A lever shear cuts silicon steel strip after each wound core. This is its fixed lower blade.

Datum: the floor of the blade's seat, and the ground face of the die plate on which the ram slides.
- Seat: 8 mm deep behind that face and open at both ends, so that the blade can be taken out sideways for grinding.
- Screws: two M5 holes are tapped in the back of the seat, 10 mm above its floor and 18 mm to each side of the gate's middle.
- Strip: 8 to 50 mm wide and 0.20 to 0.35 mm thick, in a gate 54 mm wide. It comes through a slot in the die plate whose floor is at 21 mm, and runs at 22 mm. It must not scrape on the edge or catch on a step.
- Upper blade: 55.8 mm long. It moves with the ram, whose play against the face is 0.01 mm. The gap between the blades must stay from 0.02 to 0.03 mm.
- Load: up to 8.4 kN downward if the cut jams.
- 30 a year.

A clean cut in strip this thin depends on the gap, so the gap is ground into the blade. It is 7.98 mm thick in a seat 8 mm deep, and its face lies 0.02 mm behind the one on which the ram slides. The ram's play adds up to 0.01 mm, which leaves no tolerance for blade and seat: with ±0.005 mm on each, the gap could be anything from 0.01 to 0.04 mm. So each blade must be ground to its own seat, until it lies 0.020 to 0.025 mm behind the face, and the ram's play must be set to 0.005 mm at most. The blade itself then needs no setting.

The edge is 21.4 mm above the seat, 0.6 mm below the running strip. From there the top slopes back at 3° and ends level with the slot's floor, within 0.02 mm, so an arriving tip meets no step.

The blade is 62 mm long, 4 mm beyond the gate at each end. It stands on the seat with its whole sole: 8400 N / (62 x 7.98 mm²) = 17 N/mm² on average. The load acts above the sole's front edge, 4 mm from its middle, and so tips the blade toward the ram with up to 8400 N x 4 mm = 34 N m. Two countersunk M5 screws, 10 mm above the seat, hold it back with 1.7 kN each, which is well within their strength.

D2 keeps its edge on silicon steel and hardens in air with little distortion. The blade is milled, hardened to 58 to 60 HRC and ground.

The part in CadQuery (millimetres):

```python
"""Lower blade. y = 0 is the die plate's ground face; z = 0 is the top of the feed table, 38 mm below the floor of the seat."""

from math import radians, tan
import cadquery as cq

CLEARANCE = 5.5

PASS = 60  # strip above the feed table
RAM_W = 56
BLADE_T = 8
BLADE_GAP = 0.02
BLADE_DROP = 0.6  # the running strip clears the lower edge
LOWER_BLADE_Z = (38, PASS - BLADE_DROP)
BLADE_RELIEF = 3
BLADE_SINK = 0.3
SCREW_D = 5
SCREW_SPACING = 36
SCREW_Z = 48

(foot, edge), relief = LOWER_BLADE_Z, BLADE_T * tan(radians(BLADE_RELIEF))

blade = (
    cq.Workplane("YZ")
    .polyline([(BLADE_GAP, foot), (BLADE_T, foot), (BLADE_T, edge - relief), (BLADE_GAP, edge)])
    .close()
    .extrude((RAM_W + 6) / 2, both=True)
)

# Clearance holes with their countersinks, sunk from y = 0
result = (
    blade.copyWorkplane(cq.Workplane("XZ"))
    .pushPoints([(-SCREW_SPACING / 2, SCREW_Z), (SCREW_SPACING / 2, SCREW_Z)])
    .cskHole(CLEARANCE, 2.24 * SCREW_D + 2 * BLADE_SINK, 90)
)
```
